- Encloses four poles of a 63 A, 400 V transfer switch and bears their shaft. 6,000 a year.
- Heights are from the mounting face; lengths from the shaft's axis.
- Poles: pitch 17.8. Shaft: height 40, journals of 10, put in from above with its blades, which sweep 26 radius.
- Fixed contacts: copper strip 10 x 2, face at 5.9, foot at height 2, pushed back with 13 N at height 17.
- Terminal tongues: the same strip, height 50 to 52, out to 39.8 at both ends. Screw cages round them, 12.8 wide, 10 long, centred at 32.5, sink to height 41. Wires enter from the ends.
- Braid terminals: the tongues opposite the fixed contacts, each with a leg centred at 22.5 that ends at height 28.
- Arc plates with liners: 14.4 wide, 47.6 long, from height 3 up.
- Arc gas leaves through the mounting face, not toward the operator.
- A separate lid closes the top at height 52, and its tongues close the bearings above the shaft. 4 kV impulse between poles.
- Tapping screws 2.9 x 9.5: two from below, under the outer poles, 17.4 to either side of the axis; four for the lid, at 43 and 17.8 to either side of the middle; two for the switch's cover, in one side wall, at 32.5 and height 35.5.

Four live poles with arcs in them call for an insulator that resists fire, in a shape with many walls: flame-retardant glass-filled nylon, moulded.

Each pole gets its own chamber, 50 mm long and 15.4 wide at the top. Draft narrows it to 14.5 at the floor, still enough for the 14.4 mm arc stack. Two low sills lift the liners over the floor's rounded corners.

Every cross wall has a bearing of 10.2 mm, open upward, so the finished shaft simply drops in. A ribbed wall behind each fixed contact takes its push, and a ridge in front keeps the foot in place.

Pockets at both ends let the cages sink to open. Between them, barriers stand 11 mm above the top, which lengthens the path from cage to cage. Under the pockets the block is hollow, so walls there stay near 2 mm. Between the chambers they grow from 2.4 mm at the top to 3.3 at the floor, and the four corners beside the outer wires are nearly 4 mm thick. Each floor has a vent of 4 x 14 mm. Two bosses take tapping screws from below.

The part in FreeCAD (millimetres):

```python
"""Pole housing."""

import math

import FreeCAD as App
import Part
from FreeCAD import Vector

POLES, PITCH = 4, 17.8
POLE_X = [(k - (POLES - 1) / 2) * PITCH for k in range(POLES)]
WALL, RIB, FILLET, DRAFT, PLAY = 2, 1.5, 0.8, 0.5, 0.3  # mouldings
COVE, ROOT = WALL / 2, WALL / 4  # radii of inside corners between walls, and at ribs and thin walls
PILOT, BOSS_D = 2.4, 6.4  # for 2.9 tapping screws
COVER_SCREW, COVER_SCREW_L = (32.5, 35.5), 9.5  # y and z in the side wall at -x; the screw's length
BLOCK_W = 73.7
BLOCK_L = 93.6
BLOCK_H = 52
CHAMBER_W, CHAMBER_END = 15.4, 25
TERMINAL_Y = 32.5
POCKET_L, POCKET_Z, BARRIER_H = 10.6, 39.5, 11
MOUTH_W = 8.6
FUNNEL_W = 12
LID_END = 40
LID_SCREWS = (2 * PITCH, 86)
BLOCK_SCREWS, BLOCK_BOSS_H = [(POLE_X[0], -17.4), (POLE_X[-1], 17.4)], 11
VENT_W, VENT_Y = 4, (-11, 3)
STRIP_W = 10
STRIP_T = 2
STRIP_LEG = 22.5
STRIP_END = 39.8
LOOP_Z, BRAID_LEG_Z = 24, 28  # the fixed contact's return loop; the end of the braid's leg
TIP_T = 1.2
LINER_RIBS = 26
AXIS_Z = 40
JOURNAL = 10
BEARING_PLAY = 0.2
BLADE_W = 7
CONTACT_Y = BLADE_W / 2 + 2 * TIP_T  # face of the fixed contact's leg
SIDES = (-1, 1)


def span(size, middle=0):
    return middle - size / 2, middle + size / 2


def rounded(xs, ys, z, r, inset=0):
    """A rectangular wire with rounded corners between limits, set in from them."""
    x0, x1, y0, y1 = min(xs) + r, max(xs) - r, min(ys) + r, max(ys) - r
    centres = [(x1, y1), (x0, y1), (x0, y0), (x1, y0)]
    arcs = [Part.makeCircle(r - inset, Vector(x, y, z), Vector(0, 0, 1), 90 * k, 90 * k + 90) for k, (x, y) in enumerate(centres)]
    edges = []
    for k, arc in enumerate(arcs):
        following = arcs[(k + 1) % 4]
        edges += [arc, Part.makeLine(arc.valueAt(arc.LastParameter), following.valueAt(following.FirstParameter))]
    return Part.Wire(edges)


def block(xs, ys, zs, draft=0, r=0):
    """A rectangular pad or pocket between limits, narrowing by the draft from the first height to the second."""
    x0, x1, y0, y1, z0, z1 = min(xs), max(xs), min(ys), max(ys), min(zs), max(zs)
    if not draft:
        return Part.makeBox(x1 - x0, y1 - y0, z1 - z0, Vector(x0, y0, z0))
    inset = (z1 - z0) * math.tan(math.radians(draft))
    if r:
        return Part.makeLoft([rounded(xs, ys, zs[0], r), rounded(xs, ys, zs[1], r, inset)], True, True)
    low, high = (0, inset) if zs[1] > zs[0] else (inset, 0)
    # a wedge rises along y, so it is drawn lying down and then stood up
    wedge = Part.makeWedge(
        x0 + low, z0, -y1 + low, -y1 + high, x0 + high,
        x1 - low, z1, -y0 - low, -y0 - high, x1 - high,
    )
    return wedge.rotated(Vector(0, 0, 0), Vector(1, 0, 0), 90)


def hollow(xs, ys, zs, r=COVE):
    """A drafted pocket from the first height to its floor, with all inside corners rounded."""
    pocket = block(xs, ys, zs, DRAFT)
    return pocket.makeFillet(r, [edge for edge in pocket.Edges if abs(edge.CenterOfMass.z - zs[0]) > r / 2])


def rooted(room, ribs):
    """A pocket's room less the ribs and bosses that stand in it, their roots rounded."""
    left = room.cut(ribs).removeSplitter()
    skins = [Part.makeCompound(shape.Faces) for shape in (room, ribs)]
    roots = []
    for edge in left.Edges:
        middle = Part.Vertex(edge.valueAt((edge.FirstParameter + edge.LastParameter) / 2))
        if all(skin.distToShape(middle)[0] < 1e-3 for skin in skins):
            roots.append(edge)
    return left.makeFillet(ROOT, roots)


def boss(d, start, end, draft=DRAFT):
    """A round boss or hole, narrowing from start to end."""
    axis = end - start
    return Part.makeCone(d / 2, d / 2 - axis.Length * math.tan(math.radians(draft)), axis.Length, start, axis)


def copies(shape, xs):
    return [shape.translated(Vector(x, 0, 0)) for x in xs]


WALL_X = [x - PITCH / 2 for x in POLE_X] + [POLE_X[-1] + PITCH / 2]
BEFORE_LEG = STRIP_T / 2 - STRIP_LEG + 0.1


def arc_chamber():
    """The room of one pole. A buttressed wall backs the fixed contact, and a rib takes the braid terminal's leg."""
    behind = CONTACT_Y + STRIP_T
    room = hollow(span(CHAMBER_W), span(2 * CHAMBER_END), (BLOCK_H, WALL))
    ribs = block(span(STRIP_W - 2), (behind, behind + WALL), (0, LOOP_Z - 4), DRAFT)
    ribs = ribs.fuse([
        block(span(WALL), (behind + WALL / 2, CHAMBER_END + WALL), (0, LOOP_Z - 4), DRAFT),
        block(span(WALL), (-CHAMBER_END - WALL, BEFORE_LEG + WALL + 0.5), (0, BRAID_LEG_Z + 4), DRAFT),
    ]).removeSplitter()
    return rooted(room, ribs)


partition = PITCH - CHAMBER_W
housing = block(span(BLOCK_W), span(BLOCK_L), (0, BLOCK_H), DRAFT, WALL)
for end in SIDES:  # hollow under the terminals, with a boss for the cover's screw
    housing = housing.cut(hollow(span(BLOCK_W - 2 * WALL), (end * (CHAMBER_END + RIB), end * (BLOCK_L / 2 - WALL)), (0, POCKET_Z - WALL)))
    pad = block((WALL - BLOCK_W / 2, COVER_SCREW_L - RIB - BLOCK_W / 2), span(BOSS_D, end * COVER_SCREW[0]), (POCKET_Z - WALL, COVER_SCREW[1] - BOSS_D / 2), DRAFT)
    housing = housing.fuse(pad).removeSplitter()
    y, z = end * COVER_SCREW[0], COVER_SCREW[1]
    housing = housing.cut(boss(PILOT, Vector(-BLOCK_W / 2, y, z), Vector(COVER_SCREW_L - BLOCK_W / 2, y, z)))

housing = housing.cut(copies(arc_chamber(), POLE_X))
strip = block(span(STRIP_W + PLAY), span(2 * STRIP_END + 0.2), (BLOCK_H, BLOCK_H - STRIP_T))
housing = housing.cut(copies(strip, POLE_X)).removeSplitter()
for end in SIDES:
    sill = block(span(CHAMBER_W), span(RIB, end * LINER_RIBS / 2), (WALL, WALL + COVE), DRAFT)  # a sill carries the arc liners above the floor's corners
    housing = housing.fuse(copies(sill, POLE_X)).removeSplitter()
    pocket = hollow(span(CHAMBER_W), span(POCKET_L, end * TERMINAL_Y), (BLOCK_H, POCKET_Z))
    housing = housing.cut(copies(pocket, POLE_X)).removeSplitter()
    mouth = block(span(MOUTH_W), (end * TERMINAL_Y, end * BLOCK_L), (BLOCK_H, POCKET_Z), DRAFT)
    housing = housing.cut(copies(mouth, POLE_X)).removeSplitter()
    funnel = hollow(span(FUNNEL_W), (end * (LID_END + 0.8), end * BLOCK_L), (BLOCK_H, POCKET_Z))
    housing = housing.cut(copies(funnel, POLE_X)).removeSplitter()
vent = block(span(VENT_W), VENT_Y, (WALL, 0), DRAFT, FILLET)
housing = housing.cut(copies(vent, POLE_X))
foot = block(span(STRIP_W + PLAY), (CONTACT_Y, CONTACT_Y + STRIP_T), (WALL, WALL + RIB))  # the fixed contact's foot stands square, behind a ridge
housing = housing.cut(copies(foot, POLE_X)).removeSplitter()
ridge = block(span(STRIP_W - 2), (CONTACT_Y - 0.1 - RIB, CONTACT_Y - 0.1), (WALL, WALL + RIB))
housing = housing.fuse(copies(ridge, POLE_X)).removeSplitter()
notch = block(span(STRIP_W), (BEFORE_LEG - STRIP_T - 0.2, BEFORE_LEG), (BLOCK_H - STRIP_W, BRAID_LEG_Z - PLAY))  # notch for the braid terminal's leg
housing = housing.cut(copies(notch, POLE_X))

for end in SIDES:  # barriers reach into the lid, for 8 of creepage from cage to cage
    barrier = block(span(partition - 0.2), (end * (CHAMBER_END + 0.2), end * STRIP_END), (BLOCK_H, BLOCK_H + BARRIER_H), DRAFT)
    housing = housing.fuse(copies(barrier, WALL_X[1:-1])).removeSplitter()
for x, y in BLOCK_SCREWS:
    housing = housing.fuse(boss(BOSS_D, Vector(x, y, WALL), Vector(x, y, BLOCK_BOSS_H), 2 * DRAFT)).removeSplitter()
    housing = housing.cut(boss(PILOT, Vector(x, y, 0), Vector(x, y, BLOCK_BOSS_H - WALL)))
for end in SIDES:  # for the lid's screws; the middle ones core the wall out
    y = end * LID_SCREWS[1] / 2
    housing = housing.cut(copies(boss(PILOT, Vector(0, y, BLOCK_H), Vector(0, y, POCKET_Z)), WALL_X[1:-1]))

bore = JOURNAL + BEARING_PLAY  # open bearings in every wall
left, right = Vector(-BLOCK_W, -bore / 2, AXIS_Z), Vector(-BLOCK_W, bore / 2, AXIS_Z)
bearing = Part.Wire([
    Part.Arc(left, Vector(-BLOCK_W, 0, AXIS_Z - bore / 2), right).toShape(),
    *Part.makePolygon([right, Vector(-BLOCK_W, bore / 2 + 0.15, BLOCK_H), Vector(-BLOCK_W, -bore / 2 - 0.15, BLOCK_H), left]).Edges,
])
housing = housing.cut(Part.Face(bearing).extrude(Vector(2 * BLOCK_W, 0, 0)))

result = housing.removeSplitter()
Part.show(result)
```
